Design the removable front of a robot hand's palm. It shuts in servos and cords and backs a soft grip pad. 300 a year.

Datum: a point on the wrist face, 4 mm from its centre toward the back of the hand; X to the thumb, Y to the back of the hand, Z to the fingers.
- The palm body ends in a flat rim at Y −5.1, from Z 8 up. Under the thumb it fills the front as well, below and beyond X/Z (7.7, 8), (5.5, 12.7), (19.3, 19.2). The palm is about 90 mm wide.
- Four 2 x 8 mm tapping screws come through the body from the back, their heads seated at Y −2.4, at X/Z (−37.8, 72), (−30, 30), (37, 84) and (40.5, 66).
- Inside, drives and their screws reach Y −17.5, a lug near X/Z (20, 46) reaches Y −20.6, and leads reach Y −25 near the wrist.
- Knuckles: (31.5, 0.5, 113), (10.5, 0, 113), (−10, −2, 111.5), (−33, −7, 97). Their mounts are 17 mm wide and reach 18 mm below.
- Spools of 19.4 mm turn about X/Y (22.5, 9.6), (2.3, 9.6) and (−18.6, 9), up to Z 98.
- The thumb needs the corner beyond X/Z (20, 18), (13, 38), (46, 62).
- An XT30 plug enters on the little-finger side at Z 8 to 14, centred on Y −4.
- Four fingertips press a tool on it with 48 N.
- It comes off with the hand on its arm; nothing hard may stand proud on the palm face.

The cover is a shell in PLA, since it touches no servo: 2 mm thick, and 1.6 mm at the deck. It is printed standing on its deck, the face between the fingers, so the palm face rises as an upright wall. The deck's lower step, at the little finger, then starts 18.5 mm above the bed and needs support.

Four 6 mm bosses inside take 2 mm tapping screws that come through the body from the back, which leaves the palm face free of heads. The pilots are 6.3 mm deep.

The pad lies in a recess 0.6 mm deep, which leaves 1.4 mm of wall. Six 3 mm holes there let the pad be keyed as well as bonded.

The deck is cut out round each finger mount and to 10.2 mm radius round the three spools. That is 0.5 mm off their rims. A small block inside closes the gap beside the ring finger's spool. The thumb's corner is left open as one window, and the plug's window is shared with the body at the parting face. A 1 mm fillet blends the palm face into the deck.

The model, in CadQuery:

```python
"""Palm cover."""

import math
import cadquery as cq

PILOT = 1.6
SIDE_PLAY = 0.3
SEAT_PLAY = 0.2
CRESTS = 0.08  # a slanted seat in the palm is set back by this, and bears on the crests of its layers
PULLEY_D = 5
CORD = 0.8  # braided aramid, about 900 N
WRAP = (PULLEY_D + CORD) / 2
FAR = 70  # reach of a cut that runs right through
MOUNT_HALF = 8.5
MOUNT_FOOT = -14
MOUNT_BACK = -3.6
MOUNT_FRONT = 5.7
MOUNT_PULLEY, MOUNT_EAR = (-15, 3), 4
KNUCKLES = {  # x, y, z, splay, roll
    "index": (31.5, 0.5, 113, 1, -2),
    "middle": (10.5, 0, 113, -2, -1),
    "ring": (-10, -2, 111.5, -2, 1),
    "little": (-33, -7, 97, -3, 7)}
THUMB_ROOT = (27, -17, 30.5)
THUMB_LEAN = 25
BARREL_FOOT = -6.7
SERVO_L = 23
SERVO_W = 12
SERVO_H = 27.5
SERVO_NOSE = 6
SERVO_TAIL = SERVO_NOSE - SERVO_L
SPOOL_R = 9
SPOOL_RIM = 9.7
SPOOL_GROOVE = 3.3
SPOOL_TOP = 5.9
SPOOL_ROOM, SPOOL_ROOM_TOP = SPOOL_RIM + 0.5, SPOOL_TOP + 0.7  # the gap round each rim is less than the cord, so a slack cord stays in its groove
FINGER_SERVOS = {"ring": (-11, 20), "middle": (-9.6, 0), "index": (-9.1, 0)}  # behind the knuckle, turned
PALM_ROWS = [  # z, x from and to, front, back, widest at y, fullness of front and back
    (0, -27, 27, -29.5, 21.5, -4, 2.5, 2.5),
    (8, -28.5, 28.5, -30.5, 22.5, -4, 2.6, 2.6),
    (18, -32.5, 34, -30, 22.5, -5, 2.6, 3),
    (30, -37, 41, -28.5, 22.5, -6, 2.6, 3.6),
    (43, -40, 46, -27, 22.5, -7, 2.8, 4),
    (56, -42, 48, -25, 22.5, -7, 3, 4),
    (70, -42.5, 46.5, -22.5, 22.5, -7, 3.2, 4),
    (84, -42.5, 43.5, -19.5, 22, -7, 3.5, 4.2),
    (96, -41.5, 41.5, -16.5, 21.7, -7, 3.6, 4.2),
    (103, -40.5, 41, -13.5, 19, -7, 3.6, 4.2),
    (109, -39.5, 40.5, -11, 12, -7, 3.6, 4.2)]
WALL = 2
PARTING = -5.1
WRIST_T = 8
DECK_BLEND = 1
PALM_FRONT = [(-50, WRIST_T), (55, WRIST_T), (55, 99), (-16, 99, 6), (-22.6, 93, 6), (-23.2, 80.5, 3.5), (-50, 80.5)]  # x, z
PALM_ROOM = [(-50, 1), (55, 1), (55, 97.4), (-15.4, 97.4, 4.4), (-21.1, 92.3, 4.4), (-21.7, 78.9, 5), (-50, 78.9)]
KNUCKLE_RIDGE = [(-50, 75), (55, 75), (55, 108.2), (4, 108.2), (-18, 106.6, 5), (-36, 92.2, 6), (-50, 91)]
RIDGE_FRONT, RIDGE_STEP = 0.5, -23.4
HEEL_X = -27
HEEL_TOP = BARREL_FOOT - SIDE_PLAY
THUMB_WINDOW = [(-11.8, HEEL_TOP - 1), (FAR, HEEL_TOP - 1), (FAR, 26), (-11.8, 15, 8)]
PALM_PAD = [(-11, 86, 5), (37, 88, 4), (40.5, 63, 5), (17, 54, 10), (8.5, 44, 10), (8, 30, 7), (-23, 18.5, 9), (-32, 42, 30), (-33.5, 66, 9), (-19, 74, 8)]
SPOOL_GUARD = [(-23.2, -7, 0.5), (-18.6, -7), (-18.6, -0.8), (-23.2, -0.8)]  # shuts the ring spool's pocket
PAD_SUNK = 0.6
PAD_STUDS = [(-6, 80), (20, 80), (20, 62), (-18, 62), (-12, 46), (-4, 33)]
STUD_D = 3
COVER_SCREWS = [(-37.8, 72), (-30, 30), (37, 84), (40.5, 66)]
WRIST_Y = -4
BOSS_D = 6
POWER_WINDOW = (12, 14.6)  # width, top: room for an XT30 plug
HERE = cq.Location()
FACING = cq.Location((0, 0, 0), (1, 0, 0), 90)  # an outline in x and z, with its depth along -y


def outline(points):
    wire = cq.Wire.makePolygon([cq.Vector(*p[:2]) for p in points], close=True)
    for x, y, radius in (p for p in points if len(p) == 3):
        corner = min(wire.Vertices(), key=lambda v: (v.Center() - cq.Vector(x, y, 0)).Length)
        wire = wire.fillet2D(radius, [corner])
    return wire


def slab(points, z0, z1, at=HERE, grow=0):
    """Extrudes an outline from z0 to z1."""
    profile = cq.Workplane(obj=outline(points)).toPending()
    if grow:
        profile = profile.offset2D(grow)
    body = profile.extrude(z1 - z0).val()
    return cq.Workplane(obj=body.moved(at * cq.Location((0, 0, z0))))


def block(x0, x1, y0, y1, z0, z1, at=HERE):
    body = cq.Workplane(origin=(x0, y0, z0)).box(x1 - x0, y1 - y0, z1 - z0, centered=False)
    return cq.Workplane(obj=body.val().moved(at))


def polar(radius, angle):
    return radius * math.cos(math.radians(angle)), radius * math.sin(math.radians(angle))


KNUCKLE = {
    name: cq.Location((x, y, z), (0, 1, 0), splay)
    * cq.Location((0, 0, 0), (0, 0, 1), roll)
    * cq.Location(cq.Plane((0, 0, 0), (0, 0, 1), (1, 0, 0)))
    for name, (x, y, z, splay, roll) in KNUCKLES.items()}
THUMB = cq.Location(THUMB_ROOT, (0, 1, 0), -THUMB_LEAN)  # z is the swing axis
SERVO = {
    name: cq.Location((KNUCKLE[name] * cq.Location((MOUNT_PULLEY[0] - WRAP, back, 0))).toTuple()[0])
    * cq.Location((-SPOOL_R, 0, -SPOOL_GROOVE), (0, 0, 1), 90 + turn)
    for name, (back, turn) in FINGER_SERVOS.items()}


def palm_section(z, x0, x1, front, back, widest, full_front, full_back, grow):
    points = []
    for k in range(32):
        c, s = polar(1, 90 + 360 * k / 32)
        full, deep = (full_back, back - widest) if s > 0 else (full_front, widest - front)
        reach = (abs(c) ** full + abs(s) ** full) ** (-1 / full)
        points.append(cq.Vector((x0 + x1) / 2 + ((x1 - x0) / 2 + grow) * c * reach, widest + (deep + grow) * s * reach, z))
    return cq.Wire.assembleEdges([cq.Edge.makeSpline(points, periodic=True, parameters=list(range(33)))])


def palm_skin(grow=0):
    return cq.Workplane(obj=cq.Solid.makeLoft([palm_section(*row, grow) for row in PALM_ROWS])).clean()


def palm_shell():
    """Body and cover as one hollow shell, with the solid ridge behind the finger mounts."""
    room = palm_skin(-WALL).intersect(slab(PALM_ROOM, -FAR, FAR, FACING))
    return (
        slab(KNUCKLE_RIDGE, -FAR, -PARTING, FACING)
        .cut(block(RIDGE_STEP, FAR, -FAR, RIDGE_FRONT, 0, 2 * FAR))
        .union(slab(PALM_FRONT, -FAR, FAR, FACING))
        .intersect(palm_skin())
        .cut(room)
    )


def cover_zone(gap):
    """What the cover takes of the shell: the front less the heel, and the deck between the mounts."""
    return (
        block(-FAR, FAR, -FAR, PARTING, 0, 2 * FAR)
        .union(block(RIDGE_STEP + gap, 37 - gap, PARTING, RIDGE_FRONT - gap, 88 + gap, 2 * FAR))
        .cut(block(HEEL_X - gap, FAR, -FAR, FAR, -FAR, HEEL_TOP + gap, THUMB))
    )


def servo_block(at, grow):
    return block(SERVO_TAIL - grow, SERVO_NOSE + grow, -SERVO_W / 2 - grow, SERVO_W / 2 + grow, -SERVO_H - grow, grow, at)


def mount_seat(at):
    half = MOUNT_HALF + SEAT_PLAY
    return block(MOUNT_FOOT - 1.9, 10, MOUNT_BACK - CRESTS, MOUNT_FRONT + SIDE_PLAY, -half, half, at)


def socket_window():
    width, top = POWER_WINDOW
    points = [(-width / 2, WRIST_T - 0.7, 1), (width / 2, WRIST_T - 0.7, 1), (width / 2, top, 1.5), (-width / 2, top, 1.5)]
    return slab(points, 22, 40, cq.Location((0, WRIST_Y, 0), (0, 0, 1), -90) * FACING)


def make_palm_cover():
    bosses = (
        cq.Workplane("XZ", origin=(0, PARTING, 0))
        .pushPoints(COVER_SCREWS)
        .circle(BOSS_D / 2)
        .extrude(FAR + PARTING)
        .intersect(palm_skin(-WALL * 0.7))
    )
    recess = slab(PALM_PAD, 10, 34, FACING, grow=SEAT_PLAY / 2).cut(palm_skin(-PAD_SUNK))
    studs = cq.Workplane("XZ", origin=(0, -10, 0)).pushPoints(PAD_STUDS).circle(STUD_D / 2).extrude(FAR - 10)
    pilots = cq.Workplane("XZ").pushPoints(COVER_SCREWS).circle(PILOT / 2).extrude(6.3 - PARTING)
    spool_room = cq.Workplane(origin=(0, 0, -4)).circle(SPOOL_ROOM).extrude(SPOOL_ROOM_TOP + 3 + 4)

    part = palm_shell().intersect(cover_zone(SEAT_PLAY))
    # The palm's face is blended into the deck
    palm_face = max(part.faces().vals(), key=lambda f: f.Area())
    rim = [e for e in palm_face.Edges() if e.positionAt(0.5).z > 80 and e.positionAt(0.5).y < PARTING - 1]
    part = part.newObject(rim).fillet(DECK_BLEND)
    part = part.union(bosses).union(slab(SPOOL_GUARD, 90.7, 96.8))
    part = part.cut(recess).cut(studs)
    part = part.cut(slab(THUMB_WINDOW, -FAR, FAR, THUMB * FACING))
    for at in KNUCKLE.values():
        part = part.cut(mount_seat(at))
        part = part.cut(block(MOUNT_PULLEY[0] - 3.8, 0, -6, 9, -MOUNT_EAR - 1.3, MOUNT_EAR + 1.3, at))
    for at in SERVO.values():
        part = part.cut(cq.Workplane(obj=spool_room.val().moved(at)))
    part = part.cut(servo_block(SERVO["ring"], SIDE_PLAY))
    return part.cut(pilots).cut(socket_window())


result = make_palm_cover()
```
